Water must not enter a robot's base round its connector panel. The panel is a flat steel plate, 300 by 156 mm with 10 mm corner radii, and it covers a cast window of 250 by 112 mm with 12 mm radii on the same centre. Six M6 screws pass through the joint at (±139, ±67) and (0, ±67) from that centre, and the panel ends up 1.6 mm off the milled seat. The joint meets water jets and cleaning agents but no oil. It is opened now and then for service. The maker needs 2,000 seals a year.

A flat ring of rubber sheet seals this joint without a groove in either neighbour. EPDM stands up to water and cleaners, and its weakness, oil, does not occur here.

The sheet is 2 mm thick. Closed to 1.6 mm it is squeezed by 0.4 mm, a fifth of its thickness.

The outline and window repeat those of the panel and the casting, so the whole land seals. The 6.6 mm screw holes keep at least 7.7 mm of rubber on each side, towards the window and towards the outer edge. They also hold the gasket in place while the panel is put on.

A steel-rule die cuts outline, window and holes in one stroke. It is cheap enough for 2,000 a year and keeps the holes true to the outline.

The model, in CadQuery:

```python
"""Panel gasket."""

import cadquery as cq

CLEAR = {3: 3.4, 4: 4.5, 5: 5.5, 6: 6.6, 8: 9, 10: 11, 12: 13.5, 16: 17.5, 20: 22, 24: 26}


def grid(length, width):
    return tuple((x, y) for x in sorted({-length / 2, length / 2}) for y in sorted({-width / 2, width / 2}))


PANEL, PANEL_CORNER, PANEL_WINDOW, WINDOW_CORNER = (300, 156), 10, (250, 112), 12
PANEL_GASKET = 2
PANEL_SCREWS = grid(278, 134) + grid(0, 134)


def prism(length, width, height, radius):
    return cq.Workplane("XY").rect(length, width).extrude(height).edges("|Z").fillet(radius)


thickness = PANEL_GASKET
window = prism(*PANEL_WINDOW, thickness, WINDOW_CORNER)
holes = cq.Workplane("XY").pushPoints(PANEL_SCREWS).circle(CLEAR[6] / 2).extrude(thickness)

result = prism(*PANEL, thickness, PANEL_CORNER).cut(window).cut(holes)
```
